Two sonar heads must hang under water between the legs of an inspection boat.

Datum: amidships, on the legs' aft faces, level with their lower ends; x starboard, y forward, z up.
- Legs: 25 mm wide, centred at x = ±140. M5 bolts run along y at z = 12 and z = 28. Welding may shift a leg by 0.7 mm.
- Scanning sonar: 77 mm across, 83 mm long, at x = 0, y = 45.5. Its top has four M4 threads on a 56 mm circle and a 14 mm cable boss.
- Echo sounder: 47 mm across, at x = 85, y = 45.5, with two M4 threads 34 mm apart and the same boss.
- Disc anode: 50 mm across, M5 bolt, at x = -85, y = 45.5, in metal contact.
- The sonars' top faces lie 10 mm below the legs' ends.
- Snag load: 98 N aft on the large sonar's tip.
- Brackish water, weed. 50 boats a year.

The legs offer upright faces and the sonars need a level one, so an angle is the natural section. I laser cut it from 4 mm 5052 aluminium, which suits brackish water, and bend it once.

A snag at the sonar's tip acts 113 mm below the middle of the leg bolts. That twists the beam with 11 N·m, or 5.5 N·m at each end. Beside the leg only a strip 35 mm high carries it, at about 30 MPa in shear.

The shelf is 89 mm deep and 252 mm wide, enough for both heads and the anode side by side. Its front corners have a 25 mm radius, so weed slides off. The upright rises 47 mm above the shelf's underside at the legs and only 26 mm between them.

The leg holes are 6.5 mm, to take up the welding error. Holes of 18 mm let the cable bosses through. Powder coating covers the beam, but the seats of the anode and the bolts stay bare for contact.

The part in build123d (millimetres):

```python
"""Sonar beam. Joins the legs under water, and carries the sonars under its shelf.
The origin lies amidships, where the upright's aft face meets the shelf's underside: 4 mm aft of the brief's datum and 10 mm below it. The axes point the same way.
The constants for places count from the boat's own zero, 254.5 mm aft of the brief's datum and 130 mm below it."""

import math
from build123d import *

CLEAR = {3: 3.4, 4: 4.5, 5: 5.5, 6: 6.6, 8: 9}  # clearance holes by screw size
SHEET = 3
THICK = 4
SIDES = (1, -1)
BAR_Y = (264, 728)
BAR_W = 25
PLATE_Y = (BAR_Y[0] - BAR_W / 2, 825)
LEG_X = 140
LEG_Y = PLATE_Y[0] + SHEET
BEAM_BOLT_Z = (158, 142)
BEAM_HALF, BEAM_Y, BEAM_Z, BEAM_HOLE, SHELF_HALF, SHELF_L = 150, LEG_Y - THICK, (120, 167), 6.5, 126, 89  # under water
SONAR_AT = (0, 300)
SONAR_PCD = 56
SOUNDER_AT = (85, 300)
SOUNDER_PCD = 34
ANODE_AT = (-85, 300)


def sin(angle):
    return math.sin(math.radians(angle))


def cos(angle):
    return math.cos(math.radians(angle))


def ring_of(diameter, count, start=0):
    """Evenly spaced places on a pitch circle."""
    return [(diameter / 2 * cos(start + 360 * k / count), diameter / 2 * sin(start + 360 * k / count)) for k in range(count)]


def outline(points, plane=Plane.XY):
    """A sketch through (u, v) or (u, v, corner radius)."""
    area = sum(a[0] * b[1] - a[1] * b[0] for a, b in zip(points, [*points[1:], points[0]]))
    with BuildSketch(plane) as sketch:
        Polygon(*[p[:2] for p in (points if area > 0 else points[::-1])], align=None)
        for u, v, *radius in points:
            if radius and radius[0]:
                fillet(sketch.vertices().sort_by_distance((u, v, 0))[0], radius[0])
    return sketch.sketch


def angle_strip(foot, height, t, plane):
    """The section of a bent angle with its outer corner at the origin."""
    return outline([(0, 0, 2 * t), (foot, 0), (foot, t), (t, t, t), (t, height), (0, height)], plane)


def drills(places, d, plane=Plane.XY):
    """A sketch of equal holes."""
    with BuildSketch(plane) as sketch, Locations(*places):
        Circle(d / 2)
    return sketch.sketch


def sonar_screws():
    return [(SONAR_AT[0] + x, SONAR_AT[1] + y) for x, y in ring_of(SONAR_PCD, 4, 45)] + [(SOUNDER_AT[0] + x, SOUNDER_AT[1] + y) for x, y in ring_of(SOUNDER_PCD, 2)]


high, fold = BEAM_Z[1] - BEAM_Z[0], 2 * THICK + 4
side = [(SHELF_HALF, 0), (SHELF_HALF, fold, 2), (BEAM_HALF, fold, 3), (BEAM_HALF, high, 3), (SHELF_HALF, high, 3), (SHELF_HALF - 20, 26, 10)]
with BuildPart() as beam:
    extrude(angle_strip(SHELF_L, high, THICK, Plane.YZ), amount=BEAM_HALF, both=True)
    extrude(outline(side + [(-x, *rest) for x, *rest in side[::-1]], Plane.XZ), amount=-SHELF_L, mode=Mode.INTERSECT)
    fillet(beam.edges().filter_by(Axis.Z).group_by(Axis.Y)[-1], 25)
    extrude(drills([(s * LEG_X, z - BEAM_Z[0]) for s in SIDES for z in BEAM_BOLT_Z], BEAM_HOLE, Plane.XZ), amount=-THICK, mode=Mode.SUBTRACT)  # wide, for the welded legs
    extrude(drills([(x, y - BEAM_Y) for x, y in sonar_screws()], CLEAR[4]), amount=THICK, mode=Mode.SUBTRACT)
    extrude(drills([(x, y - BEAM_Y) for x, y in (SONAR_AT, SOUNDER_AT)], 18), amount=THICK, mode=Mode.SUBTRACT)
    extrude(drills([(ANODE_AT[0], ANODE_AT[1] - BEAM_Y)], CLEAR[5]), amount=THICK, mode=Mode.SUBTRACT)

result = beam.part
```
